This bracket joins two powered axles at a robot's shoulder: a vertical one for swing and a horizontal one for lift. Their axes cross at the datum. It seats on a shoulder 78.5 mm above the datum on the swing axle, and on another 71 mm to the side on the lift axle. The drives lie inward of both seats, 2 mm away, but their motor sockets, which the bracket sweeps across, come within 0.5 mm.

Past each seat the Ø15 axle continues for 16.2 mm. It has a round-ended 5 x 5 x 12 key from 2 to 14 mm and a circlip whose inner face is at 14. A fixed Ø5 stop pin, 18.5 mm from the axis, stands 2.5 mm past each seat. Travel is 120° for swing and 110° for lift. Forward is where the level arm points: in the bracket, the swing pin runs from 28° forward of the line toward the lift hub to 92° behind it, and the lift pin from 25° behind the line up to the swing hub to 85° forward of it. A cover over each axle's sensor needs two M3 threads, 40 mm apart, 3 mm proud of the outer face.

Either joint can deliver 16.9 N m. No play is allowed on the axles. Ten a year.

Two hubs at right angles make an L that wraps round the outside of both drives. It is milled from 6061 aluminium, profiled half from each side, so both bores come from one block and there is no joint to work loose.

The hubs set the thickness. Each is 17 mm: a 3 mm recess lets the circlip in, and the 14 mm of bore left holds the 12 mm key. The key's ends are round, so 16.9 N m presses with 2,250 N on 7 x 2 mm, or 161 MPa, against a yield near 275. Two M4 set screws per hub take up the key's play.

The end stops are grooves cut 3 mm deep in the seating faces. A stop takes 16.9 / 0.0185 = 914 N on 5 x 2.5 mm, about 73 MPa. Small bosses carry the covers' threads.

The L is 52 mm wide, as wide as its round hubs, and its inside corner is filled with a slope to stiffen it.

The part in CadQuery (millimetres):

```python
"""Shoulder bracket. Reaches from the swing axle out and down to the lift axle; Y points down, X forward."""

import math
import cadquery as cq

SHOULDER_DROP = 63.5
LATERAL = 56  # from the datum to the middle of the lift drive
SWING_RANGE = (-33, 87)
LIFT_RANGE = (-30, 80)
PITCH = 0.5  # M3
POINT = math.tan(math.radians(20))
LEAD_IN = 0.3
AXLE_D = 15
HUB_R, HUB_Z, HUB_SETS, HUB_MARKS = 26, (-32, -15), (-20, -26), 4
CIRCLIP_Z = -29
CIRCLIP_ROOM = 23
KEY_W = 5
STOP_R, STOP_ANGLE, STOP_D = 18.5, -85, 5
CAP_GAP = 3
CAP_SCREW_R = 20
CAP_TURN = 12


def polar(r, angle):
    return r * math.cos(math.radians(angle)), r * math.sin(math.radians(angle))


def revolved(profile):
    """A solid about Z from (radius, z) corners."""
    return cq.Workplane("XZ").polyline(profile).close().revolve(360, (0, 0), (0, 1)).val()


def stop_slot(on, r, pin, stops):
    """The slot whose ends a stop pin meets at two angles."""
    short = math.degrees(0.2 / r)
    half = pin / 2 + 0.2
    a0, a1 = min(stops) + short, max(stops) - short
    middle = (a0 + a1) / 2
    (x0, y0), (x1, y1) = polar(r, a0), polar(r, a1)
    dx0, dy0 = polar(half, a0 - 90)
    dx1, dy1 = polar(half, a1 + 90)
    return (
        cq.Workplane(on)
        .workplane(offset=HUB_Z[1] - 3)
        .moveTo(*polar(r + half, a0))
        .threePointArc(polar(r + half, middle), polar(r + half, a1))
        .threePointArc((x1 + dx1, y1 + dy1), polar(r - half, a1))
        .threePointArc(polar(r - half, middle), polar(r - half, a0))
        .threePointArc((x0 + dx0, y0 + dy0), polar(r + half, a0))
        .close()
        .extrude(3)
    )


def hub(body, on, stops):
    """What an axle needs in the piece that it carries: bore, keyway, set screws, a recess for the circlip and the groove for the drive's stop pin."""
    r = AXLE_D / 2
    bore = revolved([
        (0, HUB_Z[0]),
        (CIRCLIP_ROOM / 2, HUB_Z[0]),
        (CIRCLIP_ROOM / 2, CIRCLIP_Z),
        (r, CIRCLIP_Z),
        (r, HUB_Z[1] - LEAD_IN),
        (r + LEAD_IN, HUB_Z[1]),
        (0, HUB_Z[1]),
    ])
    key = r + 2.3
    keyway = (
        cq.Workplane(on)
        .workplane(offset=HUB_Z[0])
        .center(key / 2, 0)
        .rect(key, KEY_W)
        .extrude(HUB_Z[1] - HUB_Z[0])
    )
    set_screws = (
        cq.Workplane(cq.Plane(on.toWorldCoords((-HUB_R, 0, 0)), on.yDir, on.xDir))
        .pushPoints([(0, z) for z in HUB_SETS])
        .circle(2)
        .extrude(HUB_R - r + 0.5)
    )
    return (
        body.cut(stop_slot(on, STOP_R, STOP_D, stops))
        .cut(cq.Workplane(obj=bore.moved(cq.Location(on))))
        .cut(keyway)
        .cut(set_screws)
    )


SWING_HUB = cq.Plane((0, -SHOULDER_DROP, 0), (0, 0, -1), (0, 1, 0))
LIFT_HUB = cq.Plane((0, 0, -LATERAL), (0, -1, 0), (0, 0, 1))

top, under, back, front = HUB_Z[0] - SHOULDER_DROP, HUB_Z[1] - SHOULDER_DROP, HUB_Z[0] - LATERAL, HUB_Z[1] - LATERAL
bracket = (
    cq.Workplane("YZ")
    .polyline([
        (top, HUB_R),
        (top, back + 20),
        (top + 28, back),
        (HUB_R, back),
        (HUB_R, front),
        (under + 14, front),
        (under, front + 9),
        (under, HUB_R),
    ])
    .close()
    .extrude(HUB_R, both=True)
)
for y, z, r in ((top, back + 20, 6), (top + 28, back, 12), (under + 14, front, 6), (under, front + 9, 6)):
    bracket = bracket.edges("|X").edges(cq.selectors.NearestToPointSelector((0, y, z))).fillet(r)

cap_screws = [polar(r, CAP_TURN) for r in (CAP_SCREW_R, -CAP_SCREW_R)]
core = 1.5 - PITCH / 2
cap_thread = revolved([
    (0, 0),
    (1.5, 0),
    (1.5, 5),
    (core, 5),
    (core, 5 + 2 * PITCH),
    (0, 5 + 2 * PITCH + core * POINT),
])

for on, stops in ((SWING_HUB, SWING_RANGE), (LIFT_HUB, LIFT_RANGE)):
    # round end of the hub
    corners = (
        cq.Workplane(on)
        .workplane(offset=HUB_Z[0])
        .moveTo(0, -HUB_R)
        .lineTo(0, -HUB_R - 1)
        .lineTo(-HUB_R - 1, -HUB_R - 1)
        .lineTo(-HUB_R - 1, HUB_R + 1)
        .lineTo(0, HUB_R + 1)
        .lineTo(0, HUB_R)
        .threePointArc((-HUB_R, 0), (0, -HUB_R))
        .close()
        .extrude(HUB_Z[1] - HUB_Z[0])
    )
    cap = cq.Workplane(on).workplane(offset=HUB_Z[0] - CAP_GAP).pushPoints(cap_screws)
    bracket = bracket.cut(corners).union(cap.circle(3.2).extrude(CAP_GAP))
    bracket = hub(bracket, on, [STOP_ANGLE + 90 + a for a in stops])
    bracket = bracket.cut(cap.eachpoint(lambda loc: cap_thread.moved(loc), True))

# index marks on the swing hub
mark = revolved([(0, 0), (0.8, 0), (0.8, 1), (0, 1 + 0.8 * POINT)])
marks = (
    cq.Workplane(cq.Plane((HUB_R, (top + under) / 2, -2), (0, 1, 0), (-1, 0, 0)))
    .pushPoints([(k * HUB_MARKS, 0) for k in (-1, 0, 1)])
    .eachpoint(lambda loc: mark.moved(loc), True)
)

result = bracket.cut(marks)
```
